- Holds a glue valve upright on a robot's vertical slide. Fitters swap the valve often, and the needle must return to the same height.
- Datum: valve axis; z from the top of the valve's shoulder.
- Valve: 26 mm cylinder, 43 mm long above the shoulder; shoulder 30 mm across. A vent in its left side at z = 24.5 must stay open.
- Slide plate: flat, 22 mm behind the axis, 50 mm wide. M4 screws come through it from behind at (x, z) = (10, 6), (10, 36) and (18, 21).
- Hoses fill the space on the right; tools come from the left.
- Load: if the needle hits a part, the slide can push up to 520 N along the valve.
- Glue and solvent about. 150 a year.

A set screw would mark the valve, so I grip it all round with a slit collar, milled from 6061 bar: 46 mm wide and 42 mm high, with a 26 mm bore.

The valve's shoulder stops on the underside. That sets the needle's height, and it takes the 520 N directly, without relying on grip. The push tries to tip the collar with 520 x 0.022 = 11.4 N m. Even alone, the lowest M4 screw, 36 mm below the top edge, would see only 320 N.

The 2.5 mm slit is at the back, left of the axis. All three mounting threads lie to its right, so the left jaw is free to close. Two M4 screws draw it shut, and a straight key reaches them from the left. A 4.5 mm hole on that side keeps the vent open. The slit is cut last, when the bore is finished.

CAD program (CadQuery, mm):

```python
"""Valve clamp. A collar that is slit at its back; a straight key reaches its two screws from the left. The valve's shoulder stops on its underside.

The valve's axis is at x = y = 0. The top of its shoulder, z = 0 in the brief, is at z = 45 here."""

import math
import cadquery as cq

PITCH = {3: 0.5, 4: 0.7, 5: 0.8, 6: 1, 8: 1.25}
CLEAR = {3: 3.4, 4: 4.5, 5: 5.5, 6: 6.6, 8: 9}
LEAD_IN = 0.5
Z_EAR = -62
Z_SLIDE_T = 7.94
VALVE_D = 26
VALVE_Y = -92
VALVE_VENT = 69.5
CLAMP_HALF, CLAMP_Z = 23, (45, 87)
CLAMP_HOLES, PINCH_HOLES = [(10, 51), (10, 81), (18, 66)], [(17.5, 60), (17.5, 72)]  # from behind, and from the left


def point(d):
    """The length of a 118 degree drill point."""
    return d / 2 / math.tan(math.radians(59))


def tap(workplane, points, d, depth):
    """Blind threads along the workplane's normal; their cores are drilled three pitches deeper."""
    core, floor = d - PITCH[d], depth + 3 * PITCH[d]
    thread = (
        cq.Workplane("XZ")
        .polyline([(0, 0), (d / 2, 0), (d / 2, depth), (core / 2, depth), (core / 2, floor), (0, floor + point(core))])
        .close()
        .revolve(360, (0, 0, 0), (0, 1, 0))
        .val()
    )
    return workplane.pushPoints(points).eachpoint(lambda place: thread.moved(place), True)


CLAMP_BACK, CLAMP_SLIT, CLAMP_SLIT_X = Z_EAR - Z_SLIDE_T - VALVE_Y, 2.5, -4
CLAMP_H = CLAMP_Z[1] - CLAMP_Z[0]

near, far = CLAMP_SLIT_X - CLAMP_SLIT / 2, CLAMP_SLIT_X + CLAMP_SLIT / 2

# A bored seat with a lead-in
body = (
    cq.Workplane("XY", origin=(-CLAMP_HALF, -CLAMP_HALF, CLAMP_Z[0]))
    .box(2 * CLAMP_HALF, CLAMP_HALF + CLAMP_BACK, CLAMP_H, centered=False)
    .faces("<Z")
    .workplane(origin=(0, 0, CLAMP_Z[0]))
    .hole(VALVE_D)
    .faces("<Z")
    .edges("%CIRCLE")
    .chamfer(LEAD_IN)
    .edges("|Z and <Y")
    .fillet(14)
)

slit = cq.Workplane("XY", origin=(near, 0, CLAMP_Z[0])).box(CLAMP_SLIT, CLAMP_BACK, CLAMP_H, centered=False)
body = body.cut(slit)

behind = cq.Workplane("XZ", origin=(0, CLAMP_BACK, 0))
left = cq.Workplane("YZ", origin=(-CLAMP_HALF, 0, 0))
body = (
    body.cut(tap(behind, CLAMP_HOLES, 4, 7.5))
    .cut(left.pushPoints(PINCH_HOLES).circle(CLEAR[4] / 2).extrude(CLAMP_HALF + near))
    .cut(tap(cq.Workplane("YZ", origin=(far, 0, 0)), PINCH_HOLES, 4, 11.3))
    .cut(left.center(0, VALVE_VENT).circle(CLEAR[4] / 2).extrude(CLAMP_HALF))  # leaves the valve's vent open
)

result = body
```
